A robot backs onto a charging dock; this part holds its three contact pads and insulates them. Datum: the steel mounting face at the tail and the middle pad's centre.

- Pads: copper, 116 x 12 x 8 mm with rounded ends, level, 17 mm apart in height. Each has two M5 threads, 36 mm to each side.
- Behind each pad, a brass sleeve of 8 mm diameter round one screw takes the current to a cable lug: on one side for the upper two pads, on the other for the lowest.
- Mounting face: M5 threads at 132 x 52 mm round an opening of 112 x 56 mm.
- A cover's window round the part: 154 x 72 mm.
- A stop button near by stands 23 mm off the face; the dock must touch this part first.
- Up to 58 V, 20 A; the robot docks with up to 183 kg at 0.3 m/s.
- 150 a year.

The part must insulate, take knocks and hold three pads in line. Acetal does this and mills cleanly from plate; a mould isn't justified for 150 a year.

It is 152 x 70 mm, 1 mm inside the window all round, and 28 mm thick, so its face is 5 mm beyond the stop button and meets the dock first. A 2 mm chamfer round the face helps it past a misplaced edge.

Each pad lies in its own pocket with 0.2 mm of play and 2 mm below the face, so a flat metal object leaning on the tail doesn't bridge the pads. Between pockets 4.6 mm of acetal remains, and 18 mm behind them. One hole behind each pad is 8.2 mm for the brass sleeve, so no plastic is squeezed in the current's path, where it would creep and loosen the joint. The four fixing screws sit in deep counterbores with 10 mm under their heads, far below the face.

CAD program (build123d, mm):

```python
"""Charge block. x across the tail, y up, z rearward. It meets the dock before the stop button does; the pads lie below its face."""

from build123d import *

DOCK_SIZE = (152, 70)
DOCK_T = 28
DOCK_R = 8
DOCK_EDGE = 2
PAD_SIZE, PAD_T, PAD_PITCH, PAD_SUNK, PAD_SCREW_Y, PAD_SLEEVE_D = (116, 12), 8, 17, 2, 36, 8
DOCK_SCREWS, DOCK_SEAT = (132, 52), (9.5, 10)  # counterbore, and what is left under it
CLEAR = {3: 3.4, 4: 4.5, 5: 5.5, 6: 6.6, 8: 9}  # ISO 273 medium
CUT = Mode.SUBTRACT


def span(size, middle=0):
    return middle - size / 2, middle + size / 2


def grid(xs, ys):
    return [(x, y) for x in xs for y in ys]


def corners(size, about=(0, 0)):
    return grid(span(size[0], about[0]), span(size[1], about[1]))


def level(z):
    return Plane.XY.offset(z)


def bores(d, plane, spots, depth, mode=CUT):
    """Holes from a plane: along its normal, or against it if depth is negative."""
    with BuildSketch(plane) as circles:
        with Locations(*spots):
            Circle(d / 2)
    extrude(circles.sketch, amount=depth, dir=plane.z_dir, mode=mode)


def rounded(plane, size, r, about=(0, 0)):
    with BuildSketch(plane) as sketch:
        with Locations(about):
            SlotOverall(*size) if 2 * r == size[1] else RectangleRounded(*size, r)
    return sketch.sketch


PAD_ROWS, LUG_SIDES = (PAD_PITCH, 0, -PAD_PITCH), (-1, -1, 1)  # plus, pilot, minus
PAD_FLOOR = DOCK_T - PAD_SUNK - PAD_T
SLEEVE_HOLES, PAD_HOLES = ([(k * s * PAD_SCREW_Y, y) for s, y in zip(LUG_SIDES, PAD_ROWS)] for k in (-1, 1))


def pad_pocket(y):
    return rounded(level(PAD_FLOOR), (PAD_SIZE[0] + 0.4, PAD_SIZE[1] + 0.4), PAD_SIZE[1] / 2 - 0.8, (0, y))


with BuildPart() as insulator:
    extrude(rounded(Plane.XY, DOCK_SIZE, DOCK_R), amount=DOCK_T)
    chamfer(insulator.faces().sort_by(Axis.Z)[-1].edges(), DOCK_EDGE)
    for y in PAD_ROWS:
        extrude(pad_pocket(y), amount=DOCK_T, mode=CUT)
    bores(CLEAR[5], Plane.XY, PAD_HOLES, DOCK_T)
    bores(PAD_SLEEVE_D + 0.2, Plane.XY, SLEEVE_HOLES, DOCK_T)
    bores(CLEAR[5], Plane.XY, corners(DOCK_SCREWS), DOCK_T)
    bores(DOCK_SEAT[0], level(DOCK_SEAT[1]), corners(DOCK_SCREWS), DOCK_T)

result = insulator.part
```
